Each road wheel of a tracked mower turns on a 20 mm axle that passes through both 4 mm flanges of a steel channel and must be removable from the outer side alone. Design the part on the inner flange that receives the axle's end, whose M20 × 1.5 thread starts level with the flange's far face and stands 14 mm beyond it. Tightening draws the flanges together by 1 mm before they grip the wheel's bearings. A 9 mm hole lies in the same flange, 20.5 mm below the axle. It takes 1 kN across the axle when one wheel carries half the machine, and about 25 kN along it from tightening. The moving mower deck passes 24 mm from the flange. It works in mud, and 2,400 are needed a year.

Nobody can hold a loose nut behind the track, so the thread has to belong to the channel. I weld on an S235 disc, 32 mm across and 12 mm thick.

The thread fills 9 of those 12 mm. Taking only half the thread cylinder as metal, the shear area is π × 18.4 × 9 / 2 = 260 mm². At 25 kN that is 96 MPa, and S235 yields in shear at about 136 MPa. The axle's end stands 2 mm proud of the disc and 10 mm from the deck; once the flanges are drawn in, it is 3 mm and 9.5 mm.

The other 3 mm, next to the flange, are a plain recess of 20.2 mm. The axle's thread starts level with the flange's face, so a disc threaded right through would jam on the plain shank with that 1 mm still to draw, and the wheel would not be clamped. The shank enters the recess by 1 mm, which leaves 2 mm to spare.

The disc is laser-cut without a hole. It is drilled, counterbored and tapped through the channel's own holes after welding, so the thread lines up with the outer flange whatever the weld has pulled. The 6 mm of metal round the thread leaves a solid rim to weld. Its edge just meets the 9 mm hole below, so the bead stops short on either side of that hole and leaves about 12 of its 100 mm open. That is enough, as tightening presses the disc onto the flange and the weld only keeps it from turning.

The model, in build123d:

```python
"""Axle boss."""

from build123d import *

AXLE_BOSS_D = 32
AXLE_BOSS_T = 12
SHANK_RECESS_D, SHANK_RECESS = 20.2, 3  # the axle's plain shank enters it by 1 as the flanges are drawn in


with BuildPart() as boss:  # welded to the beam's inner flange, so that a wheel is changed from outside
    with BuildSketch():
        Circle(AXLE_BOSS_D / 2)
        Circle(20 / 2, mode=Mode.SUBTRACT)  # M20 x 1.5
    extrude(amount=AXLE_BOSS_T)
    with BuildSketch():  # on the flange's side
        Circle(SHANK_RECESS_D / 2)
    extrude(amount=SHANK_RECESS, mode=Mode.SUBTRACT)

result = boss.part
```
